The base is the foot of a free-standing arm that brushes dust off a playing record. It stands loose on the turntable's deck, and its weight keeps the stand upright. Heights are from its underside, which takes a stick-on rubber pad.

- A stem presses in on the axis. Its spigot is 5.03 mm across and 9 mm long; the 5.9 mm shoulder above it sits 10 mm up.
- A 16 mm post slides on the stem. At its lowest its foot also rests 10 mm up, and passes on 100 N from a thumb.
- The post's set screw is then 15 mm up, in a 3.4 mm wide mouth. A key must reach it from the side.
- An M4 × 6 screw clamps an earth fork to the side, with good electrical contact.

Stay within a 48 mm circle and between 100 and 140 g. It is handled and wiped with a damp cloth. We need 10,000 a year.

Mass in a small circle decides the material. Even at the full 48 mm, aluminium 13 mm high would weigh only 63 g. Free-cutting steel 40 mm across and 13 mm high gives 128 g before the holes and about 120 g after them. It turns quickly from bar, and nickel and chrome protect it from hands and damp cloths.

The set screw's mouth starts 13.3 mm up, so the top stops at 13 mm. The post's foot has to come down to 10 mm, so it sinks into a recess 3 mm deep and 17 mm across, with 0.5 mm of air all round.

The stem's seat is reamed to 5 mm, a 0.03 mm press fit. It goes right through, and the spigot ends 1 mm short of the underside, clear of the pad. Its 5.4 mm mouth still leaves a ring for the stem's shoulder.

The earth screw's hole is 10 mm deep, 6 mm up the side. Seat and thread are plugged during plating, so both contacts are bare steel.

The model, in FreeCAD:

```python
"""Base."""

import FreeCAD as App
import Part
from FreeCAD import Vector

BASE_D, BASE_H, BASE_CHAMFER = 40, 13, 1.2
EDGE = 0.5  # the usual chamfer or radius
RECESS_D = 17  # takes the foot of the post
RECESS_DEPTH, RECESS_CHAMFER = 3, 0.2
SEAT_D, SEAT_MOUTH_D = 5, 5.4  # reamed for the stem
EARTH_D = 4
EARTH_HEIGHT = 6
EARTH_DEPTH = 10
EARTH_MOUTH_D = 4.4


def csk_hole(d, mouth_d, depth, mouth, out):
    """Cutter for a hole with a 90 degree countersink, run 1 mm out of its mouth."""
    sink = (mouth_d - d) / 2
    shank = Part.makeCylinder(d / 2, depth - sink, mouth - out * depth, out)
    cone = Part.makeCone(d / 2, mouth_d / 2 + 1, sink + 1, mouth - out * sink, out)
    return shank.fuse(cone)


base = Part.makeCylinder(BASE_D / 2, BASE_H)
top_edges = [e for e in base.Edges if e.CenterOfMass.z > BASE_H - 0.01]
base = base.makeChamfer(BASE_CHAMFER, top_edges)
bottom_edges = [e for e in base.Edges if e.CenterOfMass.z < 0.01]
base = base.makeChamfer(EDGE, bottom_edges)

up = Vector(0, 0, 1)
recess = csk_hole(
    RECESS_D, RECESS_D + 2 * RECESS_CHAMFER, RECESS_DEPTH, Vector(0, 0, BASE_H), up
)
seat = csk_hole(SEAT_D, SEAT_MOUTH_D, BASE_H, Vector(0, 0, BASE_H - RECESS_DEPTH), up)
earth = csk_hole(
    EARTH_D,
    EARTH_MOUTH_D,
    EARTH_DEPTH,
    Vector(0, BASE_D / 2, EARTH_HEIGHT),
    Vector(0, 1, 0),
)
base = base.cut(recess).cut(seat).cut(earth)

result = base
Part.show(result)
```
